Pressure equipment must show its limits for life, and this part bears that text, legible at arm's length, on the back frame of a laboratory reactor. It hangs against the front of a steel strip 22 mm wide, which has two M3 threads on a level line, 6 mm to each side of its middle. The end of an M4 screw comes to the strip's face 11 mm below that line, and the strip itself ends 16 mm below it. To left and right, columns leave 175 mm free; seen from the front, the strip's middle is 70 mm from the left one and 105 mm from the right one. Solvent wiping and warm air are normal; 20 a year are enough.

The text needs a broad field, but the only support is a narrow strip, so the plate is a rectangle with a tab. The field is 94 × 68 mm, well inside the 175 mm between the columns. The tab is 22 mm wide like the strip, and rises 18 mm above the field to reach the threads. Its middle is 4 mm to the right of the field's middle, which leaves 19 mm to the left column and 62 mm to the right one.

I use 304 sheet, 1.5 mm thick, which bears solvent wiping and stays flat when held at the top only. It weighs about 80 g, so two M3 screws are plenty, and as a pair they stop it from swinging.

A 5 mm hole lies 11 mm below the screw line, over the end of the M4 screw. If that screw stands slightly proud, the plate still lies flat. Outline and holes are cut by laser in one pass, with 2 mm corners that do not scratch hands.

A blank plate would miss its main need, so the limits are engraved in the front of the field: six vessels of 300 ml, designed for 200 bar (PS) at 300 °C (TS) and worked at 150 bar at most. The text is 0.1 mm deep, so that solvent cannot wipe it off. Reading from 700 mm takes letters at least 3.5 mm high; in the 7 mm font, even the small ones have 3.6 mm. The lowest 20 mm of the field stay free for maker, year and serial number, which are engraved in the same run.

CAD program (build123d, mm):

```python
"""Rating plate, y up and the front face on top; origin on the back face, in the middle of the field's lower edge, 80 below the screw line and 4 to the left of the strip's middle."""

from build123d import *

UP = Vector(0, 0, 1)
SIDES = (-1, 1)
BASE = (Align.CENTER, Align.CENTER, Align.MIN)
CLEAR = {3: 3.4, 4: 4.5, 5: 5.5, 6: 6.6, 8: 9}
CHAIN_X = 36
MAINS = {"nitrogen": (CHAIN_X, 422, 922), "hydrogen": (-38, 438, 890), "exhaust": (36, 440, 811), "burst": (-78, 456, 853), "supply": (-78, 420, 694), "return": (-78, 420, 644)}
PIPE_CLAMP_SCREW = 11
STRIP_X, CLAMP_STRIP = 100, (22, 4, (628, 753))
RATING_PLATE, RATING_X, RATING_Z, RATING_SCREW = (94, 1.5, 68), 96, 564, 6
LIMITS = ("6 vessels of 300 ml", "PS 200 bar", "TS 300 °C", "Working max. 150 bar")  # maker, year and serial number follow below, unit by unit
FONT_SIZE, LINE_PITCH, TEXT_TOP, TEXT_DEPTH = 7, 11, 9, 0.1  # small letters are 3.6 high; the first line's middle lies 9 below the field's top


def at(point, way=UP, x_dir=None):
    """A place whose z points along way."""
    return Plane(point, x_dir=x_dir, z_dir=way).location


def drill(d, way, spots, depth, lead=0):
    """Holes that run from the spots along way, with a lead-in chamfer."""
    with Locations(*(at(spot, way) for spot in spots)):
        Cylinder(d / 2, depth, align=BASE, mode=Mode.SUBTRACT)
        if lead:
            Cone(d / 2 + lead, d / 2, lead, align=BASE, mode=Mode.SUBTRACT)


def outline(*corners):
    """A face inside corners of (x, y[, radius])."""
    with BuildSketch() as shape:
        Polygon(*(c[:2] for c in corners), align=None)
        for x, y, *radius in corners:
            if radius:
                fillet(shape.vertices().sort_by_distance((x, y, 0))[0], radius[0])
    face = shape.face()
    return face if face.normal_at().Z > 0 else -face


width, t, height = RATING_PLATE
tab, mid, screws = CLAMP_STRIP[0] / 2, STRIP_X - RATING_X, MAINS["return"][2] - RATING_Z
with BuildPart() as plate:
    extrude(outline((-width / 2, 0, 2), (width / 2, 0, 2), (width / 2, height, 2), (mid + tab, height, 2), (mid + tab, screws + 6, 2), (mid - tab, screws + 6, 2), (mid - tab, height, 2), (-width / 2, height, 2)), t)
    drill(CLEAR[3], UP, [(mid + s * RATING_SCREW, screws, 0) for s in SIDES], t)
    drill(5, UP, [(mid, screws - PIPE_CLAMP_SCREW, 0)], t)
    with BuildSketch(Plane.XY.offset(t)):
        for k, words in enumerate(LIMITS):
            with Locations((0, height - TEXT_TOP - k * LINE_PITCH)):
                Text(words, FONT_SIZE)
    extrude(amount=-TEXT_DEPTH, mode=Mode.SUBTRACT)

result = plate.part
```
